Inside each circuit block, a small conductor links a riveted stud to one leg of a component. Let x run from the stud toward the block's middle, 28 mm away, where an identical conductor comes from the other side. The stud's shank is 2.4 across. The conductor is clamped round it between a socket's top and a plate 0.5 mm above. Component legs are 0.6 mm wires, soldered at x 19 for resistors and at x 25.5 for everything else; one design must serve both. In some blocks it is swung round the stud by up to 14 degrees or so. The block is 19.6 wide inside. It carries up to 1.1 A. A year's need is 1,100,000 pieces.

One flat piece for all blocks, over a million a year, is work for a progressive die: pierced and blanked from 0.5 mm brass strip, which solders well and fills the gap in which it is clamped.

An eye 6 mm across surrounds the 2.5 mm stud hole, so the rivet clamps it all round and it can be set at any angle before riveting. A tail 3 mm wide runs toward the middle, with holes of 0.9 for the wires at 19 and 25.5. It ends at 27, so two facing tails stay 2 mm apart.

The weakest section is beside a wire hole: (3 − 0.9) × 0.5 = 1.05 mm². At 1.1 A that is about 1 A/mm², which hardly warms it. The corners are rounded.

The model, in FreeCAD:

```python
"""Block tag."""

import math

import FreeCAD as App
import Part
from FreeCAD import Vector

GRID = 28
TOP = 6.3
PLATE = 4.8
STRIP_T = 0.3
STRIP_Z = PLATE - STRIP_T
RIVET_HOLE = 2.5
RADIAL = 2.5
AXIAL = 9
LEAD_HOLE = 0.9
TAG_T = 0.5
TAG_EYE, TAG_W, TAG_REACH = 6, 3, GRID - RADIAL


def polygon(points, z):
    """A face at height z through (u, v) corners; the third number rounds that corner."""
    arcs = []
    for i, (x, y, radius) in enumerate(points):
        corner = Vector(x, y, z)
        back = (Vector(*points[i - 1][:2], z) - corner).normalize()
        ahead = (Vector(*points(i + 1) if callable(points) else points[(i + 1) % len(points)][:2], z) - corner).normalize()
        half = back.getAngle(ahead) / 2
        setback = radius / math.tan(half)
        middle = (back + ahead).normalize() * (radius / math.sin(half) - radius)
        arcs.append((corner + back * setback, corner + middle, corner + ahead * setback))
    edges = []
    for i, arc in enumerate(arcs):
        edges.append(Part.LineSegment(arcs[i - 1][2], arc[0]).toShape())
        edges.append(Part.Arc(*arc).toShape())
    return Part.Face(Part.Wire(edges))


def rod(places, start, end, d):
    return [Part.makeCylinder(d / 2, end - start, Vector(x, y, start)) for x, y in places]


def tag_outline(reach):
    """An eye round the rivet and a tail along +x."""
    r, w, end = TAG_EYE / 2, TAG_W / 2, reach + TAG_W / 2
    return [(-r, -r, r - 0.5), (r, -r, 1), (r, -w, 0.3), (end, -w, 1), (end, w, 1), (r, w, 0.3), (r, r, 1), (-r, r, r - 0.5)]


TAG_HOLES = [(GRID - AXIAL, 0), (TAG_REACH, 0)]
lead_holes = TAG_HOLES
thickness = TAG_T

part = polygon(tag_outline(lead_holes[-1][0]), STRIP_Z).extrude(Vector(0, 0, thickness))
part = part.cut(rod([(0, 0)], 0, TOP, RIVET_HOLE) + rod(lead_holes, 0, TOP, LEAD_HOLE))

result = part
Part.show(result)
```
